Both upper eyelids of a pet robot must open and shut exactly together, driven by one pushrod.

Datum: midway between the eyes on the lid axis; mm.
- Shaft: steel, 2 across, along the axis. It slides in last, from +x, and has a head 3.2 across.
- Eyes: domes of 8 radius centred at x ±16.5, with flat backs 2.5 in front of the axis. The eye rings round them are hollow to 9.7 radius. Rings and sockets reach inward to x ±4.4; slots in them, 4.7 high at the axis, let the lids' hubs through.
- Supports: arms 4.2 high hold shaft and eyes, from x ±8.9 outward to ±20.
- Pushrod: 1 mm wire at mid-width, below the axis. Its end travels 6 and should turn the lids by at least 70°.
- Return spring: on the shaft at mid-width, 4.4 long and 3.2 across. One leg pushes on the lids; torque up to 2.4 N mm.
- Light to move, silent and unlubricated on the shaft, pale in colour.
- 20,000 sets a year.

Two separate lids would need two linkages or a clamp on the shaft, and could drift apart. I join them in one acetal moulding, which runs dry on steel.

Each lid is a piece of a sphere, 8.4 mm inside and 9.3 mm outside. That divides the room between eye and ring into 0.4 mm of clearance on each side and leaves 0.9 mm of wall. The lids are held only from the hubs between the eyes. Their outer ends stop 18° short of the axis, 2.6 mm away from it, and so let the shaft in from the side, whose head reaches 1.6 mm. The support arms end at x ±20, well inside the lids' outer ends at ±24.5.

The crank hangs opposite the lids: two cheeks 5 mm apart with a 2 mm bar between them, 5 mm from the axis. A 6 mm stroke at that radius turns it 2 × asin(3/5) = 74°, a little over what is asked. The spring fits between the cheeks, so pushrod and spring leg act on the same bar and don't twist the part. The load there is 2.4 / 5 = 0.5 N. The bore is 2.2 mm, for free running.

CAD program (CadQuery, mm):

```python
"""Eyelids. Both lids arch over +z on hubs along x; the crank's bar joins them below."""

import math
import cadquery as cq

EYE_X = 16.5
LEAD_IN = 0.3
LID_R = 8.4
LID_T = 0.9
LID_HUB_D = 3.9
LID_HUB_X = 8.7
LID_FLAT = 3.5
LID_OUTER = 18
LID_CHEEK = [(7.2, LID_HUB_D / 2), (7.8, 3.5), (LID_HUB_X, 5.2)]
SHAFT_D = 2
RUN = 0.2
CRANK_R = 5
CRANK_T = 1.5
CRANK_GAP = 5
CRANK_BAR_D = 2


def lid_bore():
    r = (SHAFT_D + RUN) / 2
    end = LID_HUB_X + 1
    return (
        cq.Workplane("XY")
        .polyline([(-end, 0), (-end, r), (LID_HUB_X - LEAD_IN, r), (LID_HUB_X, r + LEAD_IN), (end, r + LEAD_IN), (end, 0)])
        .close()
        .revolve(360, (0, 0, 0), (1, 0, 0))
    )


outer_r = LID_R + LID_T
cos_outer = math.cos(math.radians(LID_OUTER))
sin_outer = math.sin(math.radians(LID_OUTER))

lid = (
    cq.Workplane(cq.Plane(origin=(0, 0, 0), xDir=(1, 0, 0), normal=(0, 1, 1)))
    .moveTo(EYE_X - outer_r, 0)
    .threePointArc((EYE_X, -outer_r), (EYE_X + outer_r * cos_outer, -outer_r * sin_outer))
    .lineTo(EYE_X + LID_R * cos_outer, -LID_R * sin_outer)
    .threePointArc((EYE_X, -LID_R), (EYE_X - LID_R, 0))
    .close()
    .revolve(90, (0, 0, 0), (-1, 0, 0))
)

cheek = (
    cq.Workplane("XY")
    .polyline([(CRANK_GAP / 2, 0), (CRANK_GAP / 2, -LID_HUB_D / 2), *[(x, -r) for x, r in LID_CHEEK], (LID_HUB_X, 0)])
    .close()
    .revolve(360, (0, 0, 0), (1, 0, 0))
    .intersect(
        cq.Workplane("XY", origin=(0, 0, -LID_HUB_D / 2 - 0.1))
        .box(EYE_X, 2 * LID_FLAT, 2 * LID_HUB_D, centered=(False, True, False))
    )
)

crank = (
    cq.Workplane("YZ", origin=(CRANK_GAP / 2, 0, 0))
    .moveTo(0.1 - LID_HUB_D / 2, 0)
    .lineTo(-1.3, -CRANK_R)
    .threePointArc((0, -CRANK_R - 1.3), (1.3, -CRANK_R))
    .lineTo(LID_HUB_D / 2 - 0.1, 0)
    .close()
    .extrude(CRANK_T)
)

bar = cq.Workplane("YZ", origin=(-CRANK_GAP / 2, 0, -CRANK_R)).circle(CRANK_BAR_D / 2).extrude(CRANK_GAP)

lids = (
    lid.union(cheek)
    .union(crank)
    .mirror("YZ", union=True)
    .union(bar)
    .cut(lid_bore())
)

result = lids
```
